Litter must get under a tray to reach the roller behind it, which throws it up over the tray's sill. A flexible lip closes the gap below the sill. x is forward from the roller's axis, z up from the floor.

- Roller: radius 37 mm, axis at z 37, 350 mm long.
- Tray's rear wall: coated steel, 1 mm thick, from x 46 to 47; its sill is at z 32, under a mouth 350 mm wide with rounded corners. The tray's floor is at z 16.
- Litter up to 10 mm high passes while the robot drives forward; the lip closes again behind it.
- The tray slides out sideways past a cover that fills all behind a line from x 25, z 8 to x 42, z 27, and behind x 42 above that. A clip on the cover's outer face stands further forward, to x 44, from z 26 to 56. The tray can shift 0.5 mm fore and aft in its runners.
- Water, detergent, grit, oil from car parks.
- The lip wears and is replaced without glue.

Because oil is about, the lip is NBR, pressed in one piece in a two-part mould that opens upward.

Its upper half is a channel 8 mm deep that grips the sill. The channel is 0.8 mm wide for a 1 mm wall, so it holds by its own squeeze and pulls off when worn. It is 344 mm long, which keeps clear of the mouth's rounded corners.

Below that, fingers about 1.5 mm thick hang down to 0.5 mm above the floor and lean back toward the roller. Litter pushes them further back and up, and they can lift 12 mm before they meet the bristles.

Fifteen slits, 1 mm wide, part the lip into 16 fingers up to z 17. A bottle cap then lifts two or three of them, and the rest stay down. The upright back is at x 44.5, so it passes the cover by 2.5 mm when the tray is drawn. It passes the clip by only 0.5 mm, which the tray's play can use up, so square ends could catch there. Both ends of the back therefore have a bevel 1 mm deep over 10 mm of length: one leads the lip past the clip on the way out, the other on the way in. With the play used up, the ends still clear the clip by about 1 mm; the rest of the back may brush it, and slides past. The bevels start at z 20, below the clip but above the fingers' roots, which keep their full thickness. At its very ends the back is still 0.6 mm thick.

The model, in build123d:

```python
"""Tray lip. x is forward from the tray's middle, which is 75 ahead of the roller's axis; z is up from the floor. TRAY_X and LIP_TIP are counted from the robot's rear, 178 behind that axis."""

from build123d import *

LEFT, UP = (0, 1, 0), (0, 0, 1)
CUT = Mode.SUBTRACT
ROLLER_L = 350
TRAY_X = 253
TRAY_W = 58
TRAY_FLOOR = 16
TRAY_SILL = 32
LIP_TIP, LIP_FINGERS, LIP_SLIT = 215, 16, 1
BEVEL_D, BEVEL_L, BEVEL_Z = 1, 10, 20  # depth, length, and the height from which it runs up


def profile(*corners):
    """A closed outline through corners (u, v) or (u, v, radius)."""
    with BuildSketch() as sketch:
        with BuildLine():
            Polyline(*[corner[:2] for corner in corners], close=True)
        make_face()
        for u, v, radius in [corner for corner in corners if len(corner) > 2 and corner[2] > 0]:
            fillet(sketch.vertices().sort_by_distance((u, v, 0))[0], radius)
    return sketch.sketch


def along_y(sketch, start, end, mode=Mode.ADD):
    """Extrudes a sketch drawn in (x, z)."""
    extrude(Plane.XZ.offset(-min(start, end)) * sketch, amount=abs(end - start), dir=LEFT, mode=mode)


TRAY_EDGE = TRAY_W / 2
LIP_HALF, LIP_ROOT = ROLLER_L / 2 - 3, TRAY_FLOOR + 1


def lip_underside():
    """About the tray's middle: up a finger, and round the channel that grips the sill."""
    back, front, foot = 0.1 - TRAY_EDGE, 0.9 - TRAY_EDGE, TRAY_SILL - 8
    return [(LIP_TIP + 1.5 - TRAY_X, 0.5), (back, LIP_ROOT), (back, TRAY_SILL), (front, TRAY_SILL), (front, foot), (front + 1.6, foot)]


back, top = -TRAY_EDGE - 1.5, TRAY_SILL + 1.5
with BuildPart() as lip:
    along_y(profile(*lip_underside(), (2.5 - TRAY_EDGE, top), (back, top), (back, LIP_ROOT + 0.5), (LIP_TIP - TRAY_X, 0.5)), -LIP_HALF, LIP_HALF)
    with Locations((-TRAY_EDGE, 0, 0)), GridLocations(0, 2 * LIP_HALF / LIP_FINGERS, 1, LIP_FINGERS - 1):
        Box(TRAY_EDGE, LIP_SLIT, 2 * LIP_ROOT, mode=CUT)
    for s in (1, -1):  # bevels that lead the back past the cover's clip
        bevel = profile((back, s * LIP_HALF), (back + BEVEL_D, s * LIP_HALF), (back, s * (LIP_HALF - BEVEL_L)))
        extrude(Plane.XY.offset(BEVEL_Z) * bevel, amount=top - BEVEL_Z, dir=UP, mode=CUT)

result = lip.part
```
